This plate closes the front of a flat stepper motor, carries a bearing and bolts the motor to a machine wall. Distances run rearward from the mounting face, on the shaft axis. The bearing, 7 × 2.5 mm, starts at 0.5 mm and takes 16.5 N across. The stator, with 32.99 mm arcs and flats 28 mm apart, starts at 3.0 and must run true to the bearing, as the air gap is 0.06 mm. The rotor's front face also lies at 3.0, with a recess 10.6 mm across and 0.35 mm deep round the bearing, and must turn clear of the plate. Winding ends, 24.7 mm across an octagon, reach forward to 1.35 over a 0.1 mm film. A lead bush rests at 4.0, its 8 mm flange wedged 17 mm above the axis. Four M2 screws come from behind on the diagonals of a 32 mm circle and end at 0.9. Two M3 wall screws stand 34 mm apart, level with the axis. Width is limited to 31 mm, or 45 mm within 4 mm of the wall. We need 60,000 a year.

A shape with a deep pocket, a boss and ears, at 60,000 a year, pays for a die, so I cast it in A380 with 2° draft outside and 6° inside. Casting can't hold a 0.06 mm air gap. The 33 mm spigot, the land at 3.0 mm and the 7 mm bearing seat are therefore turned together in one chucking, from 0.4 mm of stock. A lip 0.5 mm thick stops the bearing.

The pocket floor is 1.1 mm thick, which leaves 0.15 mm between film and winding. On one side the outline swells into an arch of 18.6 mm radius, for a bay that takes the bush's flange; its 6° wall does the wedging.

The ears span 40.4 mm and are 3.3 mm thick. The spigot cut takes them to 3.0 mm at the root, still one M3 diameter. The M2 holes are tapped through the 3 mm under the land, and the screws use 2.1 mm of that.

CAD program (CadQuery, mm):

```python
"""Front plate."""

from math import cos, radians, sin, sqrt, tan
import cadquery as cq

WIDTH = 28
ARCH_R = 18.6
FOOT_R = 2
SHOULDER_R = 1.2
PLATE_H = 4
LAND_H = 3  # the stator bears here
PARTING_H = 3.05  # the widest line of a plate; the gate lies just above the land, and is turned away with its stock
FRONT_CHAMFER = 0.2
OUTER_DRAFT = 2
INNER_DRAFT = 6
FLOOR = 1.1
FLOOR_R = 0.5
POCKET_APOTHEM = 13  # at the rim
BAY_W = 13.2  # room under the arch for the lead bush's flange
BAY_Y = 17.1
BAY_CORNER = (2.1, 1)
POCKET_CORNER_R = 1
BOSS_D = 9.6
LIP_D = 6.2
LIP_T = 0.5
SPIGOT_D = 33
LEAD_IN = 0.3
EAR_SPAN = 40.4
EAR_W = 8
EAR_R = 2
EAR_T = 3.3
EAR_PITCH = 34
EAR_THREAD = 3
EAR_CSK_D = 3.3
SCREW_PCD = 32
SCREW_D = 2
SCREW_CSK_D = 2.5
SCREW_RELIEF_D = 2.6
POLES = 8
BEARING_D = 7


def polar(r, angle):
    return r * cos(radians(angle)), r * sin(radians(angle))


SCREW_ANGLES = [45 + 90 * k for k in range(4)]
SCREWS = [polar(SCREW_PCD / 2, a) for a in SCREW_ANGLES]
EARS = [(-EAR_PITCH / 2, 0), (EAR_PITCH / 2, 0)]


def drafted(sketch, z, height, draft):
    """A sketch at height z, drawn up or down and narrowing by the draft angle."""
    start = sketch.reset().faces().val().outerWire()
    end = start.offset2D(-abs(height) * tan(radians(draft)), "intersection")[0]
    wires = [start.moved(cq.Location((0, 0, z))), end.moved(cq.Location((0, 0, z + height)))]
    return cq.Workplane(obj=cq.Solid.makeLoft(wires, True))


def ear_outline():
    return cq.Sketch().rect(EAR_SPAN, EAR_W).vertices().fillet(EAR_R).reset()


def plate_outline(ears=False):
    """A square with one side drawn out into an arch."""
    x = WIDTH / 2
    shoulder = sqrt(ARCH_R**2 - x**2)
    outline = (
        cq.Sketch()
        .segment((-x, shoulder), (-x, -x))
        .segment((x, -x))
        .segment((x, shoulder))
        .arc((0, ARCH_R), (-x, shoulder))
        .assemble()
        .reset()
        .vertices("<Y")
        .fillet(FOOT_R)
        .reset()
        .vertices(">Y")
        .fillet(SHOULDER_R)
        .reset()
    )
    if ears:
        corners = cq.selectors.BoxSelector((-x - 1, -EAR_W / 2 - 1, -1), (x + 1, EAR_W / 2 + 1, 1))
        outline = outline.face(ear_outline()).clean().reset().vertices(corners).fillet(EAR_R).reset()
    return outline


def coil_pocket():
    """The room for the coil ends, and the bay under the arch."""
    x, (dx, dy) = BAY_W / 2, BAY_CORNER
    mouth = POCKET_APOTHEM * sqrt(2) - x  # where the bay meets the slanting sides of the octagon
    bay = [(x, mouth), (x, BAY_Y - dy), (x - dx, BAY_Y), (dx - x, BAY_Y), (-x, BAY_Y - dy), (-x, mouth)]
    corner_r = POCKET_APOTHEM / cos(radians(180 / POLES))
    octagon = [polar(corner_r, (k + 0.5) * 360 / POLES) for k in range(3, POLES + 1)]
    rim = cq.Sketch().polygon(bay + octagon + bay[:1]).vertices().fillet(POCKET_CORNER_R)
    boss = (
        cq.Workplane("XY", origin=(0, 0, FLOOR))
        .circle(BOSS_D / 2 + (LAND_H - FLOOR) * tan(radians(INNER_DRAFT)))
        .extrude(PLATE_H - FLOOR, taper=INNER_DRAFT)
    )
    pocket = drafted(rim, PLATE_H, FLOOR - PLATE_H, INNER_DRAFT).cut(boss)
    return pocket.faces("<Z").edges().fillet(FLOOR_R)


def plate_skin():
    """The outside of a plate from its parting line to its face."""
    skin = drafted(plate_outline(ears=True), PARTING_H, -PARTING_H, OUTER_DRAFT)
    return skin.faces("<Z").edges().chamfer(FRONT_CHAMFER)


def front_casting():
    rim = drafted(plate_outline(), PARTING_H, PLATE_H - PARTING_H, OUTER_DRAFT)
    # the backs of the ears, with their edges broken
    ear_backs = drafted(ear_outline(), PARTING_H, EAR_T - PARTING_H, 45)
    # the rim stands clear of the screws
    reliefs = (
        cq.Workplane("XY", origin=(0, 0, LAND_H))
        .pushPoints(SCREWS)
        .circle(SCREW_RELIEF_D / 2)
        .extrude(PLATE_H - LAND_H, taper=-INNER_DRAFT)
    )
    return plate_skin().union(rim).union(ear_backs).cut(coil_pocket()).cut(reliefs)


def turned_seats():
    """Spigot, land, bearing seat and lip: one chucking, so the air gap is even."""
    spigot, seat, lip = SPIGOT_D / 2, BEARING_D / 2, LIP_D / 2
    return (
        cq.Workplane("XZ")
        .polyline([(0, 0), (lip, 0), (lip, LIP_T), (seat, LIP_T), (seat, LAND_H - LEAD_IN), (seat + LEAD_IN, LAND_H), (spigot, LAND_H),
                   (spigot, PLATE_H - LEAD_IN), (spigot + LEAD_IN, PLATE_H), (0, PLATE_H)])
        .close()
        .revolve(360, (0, 0, 0), (0, 1, 0))
    )


plate = (
    front_casting()
    .cut(turned_seats())
    .faces("<Z")
    .workplane(origin=(0, 0, 0))
    .pushPoints(SCREWS)
    .cskHole(SCREW_D, SCREW_CSK_D, 90)
    .faces("<Z")
    .workplane(origin=(0, 0, 0))
    .pushPoints(EARS)  # M3, for the host machine's screws
    .cskHole(EAR_THREAD, EAR_CSK_D, 90)
)

result = plate
```
